- Job: catch oil that leaks from a 500-litre transformer and lead it to a drain. With the drain plugged it must still hold 100 litres.
- Datum: underside of the steel floor above, at the middle of its field of slots; x across the house, y along it.
- Oil falls through floor slots spread over x ±967, y ±252. The tray joins the underside of this 4 mm floor, oil-tight.
- Drain: a steel pipe socket, 130 outside, 110 bore, 15 long, goes under the tray at x 820, y 0.
- Room: side beams' flanges at x ±1047, cross beams at y −355 and +307, lifting pins' gussets at x ±1039 from y −355 to −285, the pins' ends at x ±1030 from y −340 to −300, foundation 126 below the datum. The tray comes in from below, before painting.
- Damp air from a cable pit; mineral oil.
- 200 a year.

The tray needs volume in a shallow space, and it must not leak. The socket takes 15 of the 126 mm under the floor, so I make the tray 110 deep. At 2040 x 580 it overlaps the slots on every side and still passes between the beams, with 27 mm at each end, 19 mm at the lifting pins' gussets and 17 mm at the tighter side. Inside it holds 2034 × 574 × 107 mm = 125 litres.

It is one sheet of 3 mm mild steel, laser cut, with four walls folded up. That leaves only the four corners, the top edge and the socket to weld tight, and steel welds directly to the floor and the socket. It is painted with the base.

The top edge cannot be welded from below: the joint lies 110 mm up a gap of 17 mm, and a torch's nozzle is about 20 mm thick. So I ask the base's designer for another order than the brief's way in from below: the tray is welded to the loose floor, bottom up, and both are then lowered between the beams as one. The gaps round the tray are the same from above.

Walls that ended with their bends would leave the corners open by 4.2 mm, too wide for a sound weld in 3 mm sheet. So above the bends each wall runs on by 2.5 mm at both ends. That leaves 0.7 mm between the inner edges, which welds well and gives the folds room for their errors. At the foot of each corner, between the bends, a hole about 4 mm wide remains, which the weld must fill.

The drain hole is 110, the same as the socket's bore, so no rim narrows the outlet. The bottom is flat, which keeps folding simple; the price is a film of oil that stays, as no hand passes the floor's 14 mm slots to wipe it out.

The part in build123d (millimetres):

```python
"""Oil tray."""

from build123d import *

BEND = 3
OIL_TRAY = (2040, 580, 110)
OIL_DRAIN = 110
OIL_DRAIN_X = OIL_TRAY[0] / 2 - 200
DECK_T = 3
PLAY = 0.5  # from a wall's end to the inner face of the next wall
UP = (0, 0, 1)
RIGHT = (1, 0, 0)
IN = (0, 1, 0)
CUT = Mode.SUBTRACT


def plane(axis, at):
    """Square to an axis. Sketches on it are in (y, z), (x, z) or (x, y)."""
    return {"X": Plane.YZ.offset(at), "Y": Plane.XZ.offset(-at), "Z": Plane.XY.offset(at)}[axis]


def prism(sketch, axis, span, mode=Mode.ADD):
    """Extrudes a sketch over a span of an axis."""
    extrude(plane(axis, min(span)) * sketch, amount=max(span) - min(span), dir={"X": RIGHT, "Y": IN, "Z": UP}[axis], mode=mode)


def outline(points):
    """A polygon; a third number rounds that corner."""
    flat = [tuple(p[:2]) for p in points]
    clockwise = sum(a[0] * b[1] - b[0] * a[1] for a, b in zip(flat, flat[1:] + flat[:1])) < 0
    with BuildSketch() as s:
        Polygon(*(flat[::-1] if clockwise else flat), align=None)
        for p in points:
            if len(p) == 3:
                fillet(s.vertices().sort_by_distance((p[0], p[1], 0))[0], p[2])
    return s.sketch


def circles(d, spots=((0, 0),)):
    with BuildSketch() as s:
        with Locations(*spots):
            Circle(d / 2)
    return s.sketch


def folded(points, t, r=None):
    """Section of folded sheet. The metal lies left of the points; bends have the inside radius r, the usual one if not given."""
    line = [Vector(p[0], p[1]) for p in points]
    ways = [(b - a).normalized() for a, b in zip(line, line[1:])]
    near, far = [], []
    for i, p in enumerate(line):
        before, after = ways[max(i - 1, 0)], ways[min(i, len(ways) - 1)]
        q = p + Vector(-before.Y - after.Y, before.X + after.X) * (t / (1 + before.dot(after)))
        inside = points[i][2] if len(points[i]) == 3 else r or max(t, BEND)
        radii = ((), ()) if i in (0, len(ways)) else ((inside + t,), (inside,)) if before.cross(after).Z > 0 else ((inside,), (inside + t,))
        near.append((p.X, p.Y, *radii[0]))
        far.append((q.X, q.Y, *radii[1]))
    return outline(near + far[::-1])


def holes(d, axis, span, spots=((0, 0),)):
    prism(circles(d, spots), axis, span, CUT)


def tray(corners, t, folds, on, r=BEND):
    """A sheet with its outer face on a plane and its edges folded up. Corners run anticlockwise; for each edge, folds gives
    nothing, (depth,) or (depth, lip). A negative lip turns outward."""
    count, bend = len(corners), r + t
    points = [Vector(*c) for c in corners]
    ways = [(points[(i + 1) % count] - points[i]).normalized() for i in range(count)]
    inset = [bend if f else 0 for f in folds]
    flat = [points[i] + (ways[i] * inset[i - 1] - ways[i - 1] * inset[i]) / ways[i - 1].cross(ways[i]).Z for i in range(count)]
    extrude(on * outline([(p.X, p.Y) for p in flat]), amount=t, dir=on.z_dir)
    for i, fold in enumerate(folds):
        if not fold:
            continue
        depth, lip = (*fold, 0)[:2]
        length, rise = (flat[(i + 1) % count] - flat[i]).length, depth if lip >= 0 else depth - t
        edge = Plane(on.location * Plane(flat[i], x_dir=(-ways[i].Y, ways[i].X, 0), z_dir=ways[i]).location)
        section = [(lip - bend, rise)] * bool(lip) + [(-bend, rise), (-bend, 0), (1, 0)]
        extrude(edge * folded(section, t, r), amount=length, dir=edge.z_dir)


def pan(w, h, t, sides, ends, on, r=BEND):
    """A rectangular tray about the plane's origin; sides and ends are the folds across its first and second axis."""
    tray([(-w / 2, -h / 2), (w / 2, -h / 2), (w / 2, h / 2), (-w / 2, h / 2)], t, [ends, sides, ends, sides], on, r)


length, width, depth = OIL_TRAY
with BuildPart() as p:
    pan(length, width, DECK_T, (depth,), (depth,), Plane.XY.offset(-depth))
    low = BEND + DECK_T - depth  # above the bends the walls run on into the corners, which are welded tight
    for s in (1, -1):
        for axis, face, end in (("X", width / 2, length / 2), ("Y", length / 2, width / 2)):
            wall = [(s * face, low), (s * face, 0), (s * (face - DECK_T), 0), (s * (face - DECK_T), low)]
            reach = end - DECK_T - PLAY
            prism(outline(wall), axis, (-reach, reach))
    holes(OIL_DRAIN, "Z", (-depth, 0), [(OIL_DRAIN_X, 0)])

result = p.part
```
